Two folding blades of a drone's propeller turn on steel sleeves, and this part ties the sleeves' upper ends to the hub, so that they aren't bent as cantilevers. From the rotor's axis, the sleeves stand at ±38 mm, each with an 8.06 mm spigot that rises 2.7 mm above the seating face and takes an M6 button-head screw from above; the hub's own boss, 28 × 39 mm, lies between them with four M4 screws at ±8 mm along and ±14 mm across. Round each sleeve the 18 mm flange of the blade's bush runs against this part's underside, which holds the blade down against its lift of about 90 N. Each blade pulls outward with 2.7 kN at full power, half of it at this end, in rain and spray, and the drones need 800 of these parts a year.

The job is a flat tie between two pins, so a flat plate does it. I use 7075-T6 sheet, 3.04 mm thick, cut by laser. It has to be thicker than the spigots' 2.7 mm, so that the M6 heads clamp plate and sleeve solid instead of landing on the spigots.

The plate is 98 mm long and about 40 mm wide over the hub's boss, and narrows to about 24 mm at the pins. Each end carries 1.35 kN. The weakest section, beside the slot further in, keeps about 40 mm², so the stress is about 34 MPa; 7075 yields near 500, and the reserve suits a load that comes back with every flight.

The pin holes are cut small and reamed to 8.1 mm, because a laser's edge is too rough and tapered to locate them. The four screw holes are 4.5 mm. A 14 mm hole in the middle and a slot 14 × 8 mm on each side take out weight.

Bare 7075 pits in rain and spray, above all against steel, so the plate is anodised once its holes are reamed. A layer of 10 µm narrows the pin holes by about 0.01 mm and leaves the spigots 0.03 mm of play.

CAD program (CadQuery, mm):

```python
"""Hub plate."""

import cadquery as cq

CLEAR = {3: 3.4, 4: 4.5, 5: 5.5, 6: 6.6}
PIVOT_X = 38
PIVOT_HOLE = 8.1
HUB_END_R = 11
HUB_BOSS = (30, 40)
HUB_WAIST = 13
HUB_SCREWS = [(x, y) for x in (-8, 8) for y in (-14, 14)]
HUB_PLATE_T = 3.04
HUB_WINDOW = (20, 14, 8)  # middle, length, width


def hub_blank():
    end, (boss_x, boss_y) = PIVOT_X + HUB_END_R, HUB_BOSS
    quarter = [(end, HUB_END_R, HUB_END_R - 0.1), (boss_x / 2 + 6, HUB_WAIST, 8), (boss_x / 2 - 1, boss_y / 2, 5)]
    half = [(x, y) for x, y, r in quarter] + [(-x, y) for x, y, r in quarter[::-1]]
    points = half + [(x, -y) for x, y in half[::-1]]
    blank = cq.Workplane("XY").polyline(points).close().extrude(HUB_PLATE_T)
    for x, y, r in quarter:
        blank = blank.edges("|Z").filter(lambda e: abs(abs(e.Center().x) - x) < 0.01).fillet(r)
    return blank


plate = (
    hub_blank()
    .faces(">Z")
    .workplane(origin=(0, 0, 0))
    .hole(2 * 7)
    .pushPoints([(HUB_WINDOW[0], 0), (-HUB_WINDOW[0], 0)])
    .slot2D(*HUB_WINDOW[1:], angle=90)
    .cutThruAll()
    .pushPoints(HUB_SCREWS)
    .hole(CLEAR[4])
    .pushPoints([(PIVOT_X, 0), (-PIVOT_X, 0)])
    .hole(PIVOT_HOLE)
)

result = plate
```
